A long gear motor in a robot's chain drive is bolted by its front face to one wall, and its tail needs holding from the opposite wall, 203 mm away. Take the motor's axis and the face of that opposite wall as datum, with x pointing away from the driven axle and y across. The motor's 58 mm can begins 53 mm from the wall; a brake and encoder of smaller diameter fill most of the space between. A lead socket on the can, on the +x +y side, begins 123 mm from the wall.

The wall has M6 nuts at (-31, 46) and (-9, 46). As the chain wears, the motor is shifted along x, from 1 mm toward the axle to 5 mm away. Peak chain pull puts about 100 N on the tail along x, roughly 87 mm from the wall. We need 80 a year, for a dry chassis interior.

The pull acts along x, so the holding blade should stand edgewise to it. With 100 N at 87 mm, a 3 mm blade 44 mm deep sees about 9 MPa at its foot, and its two 13 mm prongs about 22 MPa at their roots. The same sheet turned flat would see some 132 MPa at the foot and bend visibly.

That makes it a laser-cut bracket in 3 mm 5052-H32 with a single bend. The foot lies on the wall; the blade rises beside the brake and ends in two prongs with a 20 mm gap. The blade's face is 27.2 mm from the axis, where the 58 mm can is just 20 mm wide, so the can nests between the prongs' edges and centres itself.

The prongs lap the can by 68 mm and stop 2 mm short of the lead socket. That length takes two worm-drive straps, which need no holes in the motor. The foot's two slots give 6 mm of travel, so the fork moves with the motor. Tumbling takes off the sharp edges.

The model, in CadQuery:

```python
"""Tail fork."""

import math
import cadquery as cq

PLATE = 3
CLEAR = {3: 3.4, 4: 4.5, 5: 5.5, 6: 6.6, 8: 9}  # clearance holes, ISO 273
PLAY = 0.5  # of a fitting in a cut and powder-coated hole
WALL_Y = 100  # the inner walls' inside faces
CHAIN_LET_OUT, CHAIN_TAKE_UP = 1, 5  # each motor slides so far toward its axle and away from it: 2.7% of wear
GEAR_L = 58
CAN_D = 58
CAN_L = 92
CAN_END = GEAR_L + CAN_L - WALL_Y - PLATE  # past the robot's middle plane
FORK_GAP, FORK_W, FORK_LAP, FORK_FOOT, FORK_REACH = 20, 46, 68, (-44, 0), 55
FORK_Y = math.sqrt(CAN_D ** 2 - FORK_GAP ** 2) / 2  # the can nests between its prongs
FORK_BOLTS = [(-33, 46), (-11, 46)]  # the slots' middles, along and across the line of centres

SLOT_L = CHAIN_TAKE_UP + CHAIN_LET_OUT
SLOT_W = CLEAR[6] + PLAY

# About its motor's axis, x along the line of centres, z from the wall; edgewise to the chain's pull, so that the motor can't tilt
root, half, (low, high) = WALL_Y - CAN_END, FORK_W / 2, FORK_FOOT
tip, knee, inside = root + FORK_LAP, 5 * PLATE, FORK_Y + PLATE
waist = (half, root - 14), (-half, root)

foot = (
    cq.Workplane("YZ", origin=(low, 0, 0))
    .polyline([(FORK_REACH, 0), (FORK_Y, 0), (FORK_Y, knee), (inside, knee), (inside, PLATE), (FORK_REACH, PLATE)])
    .close()
    .extrude(high - low)
    .edges("|X").edges("<Y and <Z").fillet(2 * PLATE)
    .edges("|X").edges(cq.selectors.NearestToPointSelector(((low + high) / 2, inside, PLATE))).fillet(PLATE)
)

gap = (
    cq.Workplane("XZ", origin=(0, FORK_Y, tip))
    .rect(FORK_GAP, 2 * (FORK_LAP + 4))
    .extrude(-PLATE)
    .edges("|Y").fillet(2)
)
blade = (
    cq.Workplane("XZ", origin=(0, FORK_Y, 0))
    .polyline([(low, knee), (high, knee), waist[0], (half, tip), (-half, tip), waist[1]])
    .close()
    .extrude(-PLATE)
    .edges("|Y").edges(">>Z[-2] or >>Z[-3]").fillet(10)  # the waist
    .cut(gap)
    .edges("|Y").edges(">Z").fillet(1)
)

slots = (
    cq.Workplane("XY")
    .pushPoints(FORK_BOLTS)
    .slot2D(SLOT_L + SLOT_W, SLOT_W)  # it slides with the motor
    .extrude(PLATE)
)

result = foot.union(blade).cut(slots)
```
